- Holds the circuit board that runs a spraying drone's pumps, and serves as the mould in which that board is potted.
- Board: 108 x 44 x 1.6 mm, with four 3.2 mm holes set 5 mm in from its edges, for 2.9 x 9.5 mm tapping screws. The resin must cover its top by 4 mm and flow all round and beneath it.
- Mounting: the flat front wall of a plastic tank, with two M5 threads 132 mm apart, level with the board's middle.
- The plugs leave from the open side, away from the tank.
- Load: its own contents, under 0.3 kg, with rotor vibration.
- Hosed daily and splashed with crop chemicals.
- 400 a year.

A potted board needs a tray that holds liquid resin and then stays on as its case. I mould it in PA6-GF30, with one open side and no undercuts.

The inside is 110 x 46 mm at the mouth. Draft takes 0.1 mm a side by the board's depth, which leaves 0.9 mm of resin round the board. Four posts hold the board 10 mm above the tank wall, so resin runs beneath it. That height also gives each tapping screw a 9 mm hole, which still ends 1 mm short of the back.

The board's top is then at 11.6 mm, and 4 mm of resin brings the level to 15.6 mm. The rim is at 16 mm, so there is little room to overfill.

Walls are about 2.5 mm and the floor 2 mm, with 1° of draft. Two ears, 3 mm thick, reach out to the M5 threads. Their screws stay outside the resin, so the whole box can be taken off.

The part in CadQuery (millimetres):

```python
"""Spray box. The tray in which the spray board is potted."""

import cadquery as cq

LEAST_DRAFT = 0.55
CLEAR = {3: 3.4, 4: 4.5, 5: 5.5, 6: 6.6, 8: 9}
SPRAY_BOX_EARS = 66
BOARD_INSET = 5
BOARDS = {"hub": (140, 56), "distribution": (140, 56), "spray": (108, 44)}


def block(width, height, z0, z1, radius, draft):
    """A rounded block from z0 to z1; draft narrows it toward z1."""
    profile = cq.Sketch().rect(width, height).vertices().fillet(radius)
    return cq.Workplane("XY", origin=(0, 0, z0)).placeSketch(profile).extrude(z1 - z0, taper=draft)


def board_holes(name, z):
    width, height = BOARDS[name]
    return cq.Workplane("XY", origin=(0, 0, z)).rarray(width - 2 * BOARD_INSET, height - 2 * BOARD_INSET, 2, 2)


SPRAY_BOARD_Z = 10

half_w, half_h = (size / 2 + 1 for size in BOARDS["spray"])

tray = block(2 * half_w + 5, 2 * half_h + 5, 0, 16, 5, 1)
ears = block(2 * SPRAY_BOX_EARS + 14, 16, 0, 3, 7, 1)
cavity = block(2 * half_w, 2 * half_h, 16, 2, 2.5, 1)
posts = board_holes("spray", 2).circle(6.4 / 2).extrude(SPRAY_BOARD_Z - 2, taper=1)
pilots = board_holes("spray", SPRAY_BOARD_Z).circle(2.4 / 2).extrude(-(SPRAY_BOARD_Z - 1), taper=LEAST_DRAFT)
ear_holes = cq.Workplane("XY").rarray(2 * SPRAY_BOX_EARS, 1, 2, 1).circle(CLEAR[5] / 2).extrude(3)

result = tray.union(ears).cut(cavity).union(posts).cut(pilots).cut(ear_holes)
```
